Design the bar that carries a forearm cuff out from the elbow of an arm support. Distances are from the elbow axis.

The elbow's socket holds it from 46.5 to 83 mm, clamped from the side, with a 3 mm pin through it at 56 mm, horizontal and square to the bar. At the other end a fitting slides over it from 282 to 300 mm and is held by one M3 screw from below at 292 mm. Both sockets will be cut to your section, which may be up to 9 mm high and 11 mm wide.

The cuff hangs at 318 mm. It weighs down with 44 N in use, and should then sink by less than 3 mm from the bar's bending. It must survive 100 N up or down. The bar is in plain view next to the user's skin and gets wet. 200 a year.

A plain bar does this if the section is right. The free length from socket mouth to cuff is 235 mm. A section 8 mm high and 10 mm wide, with 1.5 mm edge radii, has a second moment of about 400 mm⁴.

- Stiffness: 44 × 235³/(3 × 210 000 × 400) = 2.3 mm. Aluminium, at a third of the modulus, would sink nearly 7 mm.
- Strength: 100 × 235/100 mm³ = 235 MPa, about a third of the yield of quenched and tempered 42CrMo4.

So it is sawn from 42CrMo4 bar, 253 mm long. Flat bar comes with nearly sharp edges, so the four long ones are milled to their 1.5 mm radius. The rounded edges are kind to skin.

The pin hole is 3.1 mm, a slip fit, and runs sideways through the middle of the height, where vertical bending hardly stresses it. The M3 thread goes right through near the tip, where the moment is small. Satin nickel keeps off rust and wipes clean, but it is wrong here: on wet skin it can bring out a rash in anyone allergic to nickel. So the bar is zinc-plated all over, in plain zinc and not zinc-nickel, with powder coat on top from 84 to 281 mm. The coat covers what skin can touch and wipes clean, and it ends 1 mm short of each socket, where its thickness would spoil the fit.

The part in FreeCAD (millimetres):

```python
"""Rod. x is the distance from the elbow axis; y points up and z across, both from the middle of the bar's section."""

import FreeCAD as App
import Part
from FreeCAD import Vector

LEAD = 0.4  # lead-in chamfer of the pin hole
ROD_W = 8
ROD_T = 10
ROD_EDGE = 1.5
ROD_SPAN = (46.5, 299.5)
ROD_PIN = (56, 3)
END_SCREW = 292


def hole(d, depth, point, normal):
    return Part.makeCylinder(d / 2, depth, point, -normal)


def sink(d, top, point, normal):
    return Part.makeCone(top / 2, d / 2, (top - d) / 2, point, -normal)


def seat(d, depth, point, normal):
    """A reamed or bored hole with its lead-in."""
    return hole(d, depth, point, normal).fuse(sink(d, d + 2 * LEAD, point, normal))


def tapped(m, depth, point, normal):
    return hole(m, depth, point, normal)


# Finish: plain zinc plating all over, nickel-free, then powder coat from x = 84 to 281 only; mask both ends.
length = ROD_SPAN[1] - ROD_SPAN[0]
rod = Part.makeBox(length, ROD_W, ROD_T, Vector(ROD_SPAN[0], -ROD_W / 2, -ROD_T / 2))
rod = rod.makeFillet(ROD_EDGE, [e for e in rod.Edges if abs(e.Length - length) < 0.001])
rod = rod.cut(seat(ROD_PIN[1] + 0.1, ROD_T, Vector(ROD_PIN[0], 0, -ROD_T / 2), Vector(0, 0, -1)))
rod = rod.cut(tapped(3, ROD_W, Vector(END_SCREW, -ROD_W / 2, 0), Vector(0, -1, 0)))

result = rod.removeSplitter()
Part.show(result)
```
